On our wearable hand an upright shaft carries the thumb's drive down through a 4 mm wooden plate. The shaft is a cross of two blades, 14 mm wide and 4 mm thick, turning in a 15 mm hole. It presses sideways with about 50 N, on the blades' narrow edges, and I don't trust the plate alone with that. Add a piece underneath that shares the load.

With the shaft's axis as zero, two post walls send tabs down through the plate. They are 4 mm thick and 8 mm long from front to back, centred 13 mm to either side and 12 mm behind the axis, and they run on below. A crank turns 4.4 mm under the plate, so that is all the height you have. It swings by 30 degrees, dry. Assembly is by hand, no glue; 5,000 a year.

What wears is the rim of the hole. A blade's flat edge touches that round rim only with its corners, at worst with one of them: 50 N on 4 mm of plate is 12.5 N/mm. A second 4 mm layer halves that to 6.3 N/mm, if both bear alike, and also steadies the shaft. So the foot is a plate of 4 mm birch plywood, laser cut, with the same 15 mm bore, and it clears the crank by 0.4 mm.

It hangs on the two tabs that already come through. Its mortises are 7.9 mm long for 8 mm tabs, so they grip and need no other fastening. Because the tabs fix both plates, the two bores line up.

The outline is 38 mm wide round the mortises and narrows to 24 mm at the front, with rounded corners. It leaves 6 mm of wood between bore and mortises, and 4 mm outside them and in front of the bore.

The part in CadQuery (millimetres):

```python
"""Post foot."""

import cadquery as cq

PLY = 4
GRIP = 0.1  # a tab is so much longer than its mortise
POST_HALF = 13
POST_TAB = 8
POST_TAB_V = 12
SHAFT_BORE = 15

# doubles the base plate under the post, and lengthens the shaft's bearing
result = (
    cq.Workplane("XY")
    .polyline([(-12, -11.5), (12, -11.5), (19, 8), (19, 22), (-19, 22), (-19, 8)])
    .close()
    .extrude(PLY)
    .edges("|Z")
    .edges("not >Y")
    .fillet(6)
    .edges("|Z")
    .edges(">Y")
    .fillet(2)
    .faces(">Z")
    .workplane(origin=(0, 0, 0))
    .hole(SHAFT_BORE)
    .pushPoints([(-POST_HALF, POST_TAB_V), (POST_HALF, POST_TAB_V)])
    .rect(PLY, POST_TAB - GRIP)
    .cutThruAll()
)
```
